In a small controller case, front and back panel are held apart by rails in the corners, and two of these, 300 a year, also carry a circuit board. The panels are 2 mm thick and 190 mm apart over their outer faces, with a hole for an M3 x 8 screw 6 mm from each of the two edges that meet at the corner; a sleeve of 1.5 mm sheet, with 1.5 mm inner corner radii, slides over the rails, and the panels' edges line up with its outside. The board stands upright, 1.6 mm thick, with its near face 10 mm from the case's side and M3 screws level with those of the panels, 20 and 170 mm behind the front panel's outer face.

Everything about this rail is straight, so it is sawn from 8 mm square 6061 bar to 186 mm, the distance between the panels.

The section follows from the corner. Centred 6 mm in from the case's outside, an 8 mm square reaches from 2 to 10 mm. Its inner side is exactly where the board has to stand, and its outer side leaves 0.5 mm to the sleeve. The bar's edges are rounded to 0.8 mm and clear the sleeve's bend.

Each end is tapped M3, 7.5 mm deep, for the 6 mm of screw that come through the panel. That leaves 2.5 mm of metal round the thread. Two more M3 holes go right across, 18 mm from the ends, and meet the board's screws. They are well past the end holes, so the threads do not cut into each other.

The rail is left bare. It stays inside a dry case, and an earth wire bonds the two panels.

The model, in build123d:

```python
"""Board rail."""

from build123d import *

CLEAR = {3: 3.4, 4: 4.5, 5: 5.5, 6: 6.6, 8: 9, 10: 11}  # clearance holes by thread
CASE_D = 190
PANEL_T = 2
RAIL = 8
RAIL_R = 0.8
PCB_SCREW_IN = 20
MANIFOLD_SCREW_Y = 16
M3_DEPTH = 7.5
RAIL_SINK_D = 6
RAIL_SINK = 3.5


def facing(point, way, across=None):
    """A place whose z points along way."""
    return Location(Plane(origin=point, z_dir=way, x_dir=across))


depth = CASE_D
for_board = True

with BuildPart() as rail:
    with BuildSketch(Plane.XZ.offset(PANEL_T - depth)):
        RectangleRounded(RAIL, RAIL, RAIL_R)
    extrude(amount=depth - 2 * PANEL_T)
    with Locations(*[facing((0, y, 0), (0, 1, 0)) for y in (PANEL_T, depth - PANEL_T)]):
        Hole(3 / 2, M3_DEPTH)
    if for_board:
        with Locations(*[facing((0, y, 0), (1, 0, 0)) for y in (PCB_SCREW_IN, depth - PCB_SCREW_IN)]):
            Hole(3 / 2)
    else:
        with Locations((0, MANIFOLD_SCREW_Y, RAIL / 2)):
            CounterBoreHole(CLEAR[3] / 2, RAIL_SINK_D / 2, RAIL_SINK)

result = rail.part
```
